Three stacked plates turn together in a crimper's head and swing its four jaws shut. This is the middle one, which also takes the return spring. Datum: crimp centre, handles open, mm.

- Jaw pins lie 8.75 out at −12° and every 90°. Each jaw has a hub of 4.1 radius round its pin and a tail of 2.4 radius, centred 8.3 from the pin at −61°.
- As the plate turns 7.4° clockwise, the jaws turn 5.5° clockwise; at 15.3° they reach 24.5°. The plate also opens them.
- A Ø7.9 pivot at (28.1, −13.0) pushes with 1.5 kN, toward about 246°.
- A link's stops, 3 in radius, come to rest with their centres 9.4 from that pivot.
- A spring of 0.75 wire hooks in near (26.4, 0.2) and pulls 19 N toward (35.3, 16.4).
- The gap between the cheeks is 6.3; the other two plates take 4.
- 50,000 a year.

The jaws' hubs already form a circle of 12.85 mm radius, so I let the plate ride on them with a bore of 13.0 mm radius. The pivot's thrust shifts the plate until it bears on two hubs. I therefore set the bore 0.18 mm off the pockets' centre, toward 222°; the play then lies on the unloaded side and the jaws turn alike.

Each pocket follows its tail's path: a ramp for the first 7.4°, then a nearly radial flank that turns the jaw 2.4 times as far as the plate. The opposite side opens the jaw. About 3 mm of rim remains outside the pockets.

The lug has a 6.4 mm radius, which puts the link's stops where they belong, and a reamed 8 mm hole. A rounded ear with a 2.5 mm hole takes the spring. The plate is blanked from 2 mm C45, hardened to 50 HRC against pocket wear, peened and blackened.

The model, in FreeCAD:

```python
"""Middle ring plate."""

from math import acos, atan2, copysign, cos, degrees, radians, sin
import FreeCAD as App
import Part
from FreeCAD import Vector


def polar(radius, angle):
    return Vector(radius * cos(radians(angle)), radius * sin(radians(angle)), 0)


def heading(v):
    return degrees(atan2(v.y, v.x))


def turned(v, angle):
    return polar(v.Length, heading(v) + angle)


Z = Vector(0, 0, 1)
RING_T = 2
END_PLAY = 0.15
HEAD_ANGLE = 45
HEAD_R = 21
LUG_R = 6.4
PIVOT = polar(30.6, -24.3)
EAR = Vector(26.4, 0.2, 0)
EAR_HOLE_D = 2.5
QUARTERS = (0, 90, 180, 270)
JAW_PIN = polar(8.75, -12)  # at half the jaw's turn, so that the ribs by which neighbouring jaws mesh have the same play open and shut
HUB_R, TAIL_R, TAIL_ARM = 4.1, 2.4, polar(8.3, -61)
BORE_AT = polar(0.18, 222)  # the ring's play lies on its unloaded side, so that under the link's thrust all jaws turn alike
RING_LEAD, JAW_LEAD, RING_TURN, JAW_TURN = 7.4, 5.5, 15.3, 24.5
TAIL, TAIL_LED, TAIL_SHUT = [turned(JAW_PIN + turned(TAIL_ARM, -jaw), ring)
                             for ring, jaw in ((0, 0), (RING_LEAD, JAW_LEAD), (RING_TURN, JAW_TURN))]
CAM = polar(0.45, -20)  # the pivot is an adjusting cam: this is its offset from the axis of its journals in the moving handle, in that handle's frame
CAM_D = 8
LUG = PIVOT + turned(CAM, -HEAD_ANGLE)
LUG_OUTLINE = [(Vector(0, 0, 0), HEAD_R), (Vector(13.8, -38.7, 0), -20), (Vector(26.3, -17, 0), 4), (LUG, LUG_R)]
EARED_OUTLINE = [*LUG_OUTLINE, (Vector(28, -4.8, 0), -1.3), (EAR, 3.7), (Vector(22.2, 4, 0), -1.25)]  # ear
POCKET_OUTLINE = [(TAIL + (TAIL - TAIL_LED) * (1 / 6), TAIL_R), (TAIL_LED, TAIL_R), (TAIL_SHUT + (TAIL_SHUT - TAIL_LED) * 3, TAIL_R)]


def runs(circles):
    """The straight runs of a belt, from each circle to the next."""
    for (a, ra), (b, rb) in zip(circles, circles[1:]):
        out = polar(1, heading(b - a) - degrees(acos((ra - rb) / (b - a).Length)))
        yield a + out * ra, b + out * rb


def belt(circles, thickness):
    """A plate, centred on the XY plane, with the outline of a belt that runs round the circles."""
    lines = list(runs(circles + circles[:1]))
    edges = []
    for (a, b), (c, _), (centre, r) in zip(lines, lines[1:] + lines[:1], circles[1:] + circles[:1]):
        # the belt turns left round a positive radius, right round a negative one
        turn = (heading(c - centre) - heading(b - centre)) % copysign(360, r)
        middle = centre + turned(b - centre, turn / 2)
        edges.append(Part.LineSegment(a, b).toShape())
        edges.append(Part.Arc(b, middle, c).toShape())
    face = Part.Face(Part.Wire(edges))
    return face.translated(Z * (-thickness / 2)).extrude(Z * thickness)


def drill(at, radius):
    return Part.makeCylinder(radius, 2 * RING_T, at - Z * RING_T)


def make_ring_plate(outline):
    """Its bore rides on the hubs of the jaws. A pocket shuts its jaw by ramp and flank, and opens it by the side across from them."""
    bore = JAW_PIN.Length + HUB_R + END_PLAY
    pocket = belt(POCKET_OUTLINE, 2 * RING_T)
    plate = belt(outline, RING_T)
    # the seam of the bore is turned into a pocket, which leaves only corners to fillet
    plate = plate.cut(drill(BORE_AT, bore).rotated(BORE_AT, Z, heading(TAIL)))
    for angle in QUARTERS:
        plate = plate.cut(pocket.rotated(Vector(0, 0, 0), Z, angle))
    corners = [
        e for e in plate.Edges
        if len(e.Vertexes) == 2
        and (e.Vertexes[0].Point - e.Vertexes[1].Point).cross(Z).Length < 1e-6
        and abs((e.CenterOfMass - BORE_AT).Length - bore) < 0.01
    ]
    plate = plate.makeFillet(0.5, corners)
    return plate.cut(drill(LUG, CAM_D / 2))


result = make_ring_plate(EARED_OUTLINE).cut(drill(EAR, EAR_HOLE_D / 2))
Part.show(result)
```
